A hollow step behind a vehicle's narrow tail widens towards its rear, and a swivel castor turns close beside it. Needed: the step's side wall, one for each side. Datum: the tail panel's outer face on the centre line; x outwards, y to the rear.

- Starts at a root plate with its rear face at y 6 and a half width of 103.
- Ends against a rear sheet with its inner face at y 87. That sheet carries a bumper 520 mm long.
- Fits between a top and a floor with 34 mm between them. Top and rear sheet are one piece, with an inner bend radius of 2 mm.
- Castor: swivel axis at x 210, y -44; it sweeps a radius of 102 mm.
- All joints are welded.
- A person of 800 N may stand on the step's rear corner.
- 200 a year.

The castor's sweep reaches y 58, and the bumper needs support out to x 260, so the wall has to go round. It leaves the root at x 98, slants out to x 175, runs across at y 64 and turns back to the rear sheet. The nearest place is 5 mm from the castor.

One strip of 2 mm S235 with three bends makes the whole path. Separate pieces would put welds at the corners, where the twist from a foot on the step has to pass as shear. The unbroken wall also closes the box between top and floor.

Both corners at the rear end are rounded by 2 mm. One of them clears the bend between top and rear sheet. The other makes the wall the same either way up, so one part, turned over, serves both sides.

The part in FreeCAD (millimetres):

```python
"""Apron wall. Drawn about its middle height; the other side's is turned over. The tail panel's outer face lies on y = 0, and the rear is toward -y."""

import FreeCAD as App
import Part
from FreeCAD import Vector

APRON_T, APRON_LOW, APRON_TOP, APRON_DEPTH = 2, 42, 80, 89  # a closed steel box that bears a person's weight at either end
ROOT_T = 6
APRON_PLAN = [(98, ROOT_T), (98, 18), (175, 64), (260, 64), (260, APRON_DEPTH - APRON_T)]  # half width and reach of its wall, round the castors' sweep


def bent(t, *corners):
    """The section of a sheet that is bent to an inner radius of t, along corners on the middle of its thickness."""
    points = [Vector(x, y, 0) for x, y in corners]
    normals = []
    for a, b in zip(points, points[1:]):
        along = (b - a).normalize()
        normals.append(Vector(-along.y, along.x, 0))

    sides = []
    ends = []
    for offset in (t / 2, -t / 2):
        start = points[0] + normals[0] * offset
        end = points[-1] + normals[-1] * offset
        ends.append((start, end))
        for corner, n0, n1 in zip(points[1:-1], normals, normals[1:]):
            turn = 1 if n0.cross(n1).z > 0 else -1
            radius = turn * 1.5 * t
            centre = corner + (n0 + n1) * (radius / (1 + n0.dot(n1)))
            middle = (n0 + n1).normalize()
            first, mid, last = [centre - n * (radius - offset) for n in (n0, middle, n1)]
            sides.append(Part.LineSegment(start, first).toShape())
            sides.append(Part.Arc(first, mid, last).toShape())
            start = last
        sides.append(Part.LineSegment(start, end).toShape())
        if len(ends) == 1:
            # the sheet's near end joins the two sides
            other = points[0] - normals[0] * (t / 2)
            sides.append(Part.LineSegment(ends[0][0], other).toShape())
    sides.append(Part.LineSegment(ends[0][1], ends[1][1]).toShape())
    return Part.Face(Part.Wire(sides))


half_height = (APRON_TOP - APRON_LOW) / 2 - APRON_T
section = bent(APRON_T, *[(x, -reach) for x, reach in APRON_PLAN])
wall = section.translated(Vector(0, 0, -half_height)).extrude(Vector(0, 0, 2 * half_height))

rear = -APRON_PLAN[-1][1]
rear_edges = [
    e for e in wall.Edges
    if abs(e.CenterOfMass.y - rear) < 0.01 and abs(abs(e.CenterOfMass.z) - half_height) < 0.01
]
wall = wall.makeFillet(APRON_T, rear_edges)

result = wall
Part.show(result)
```
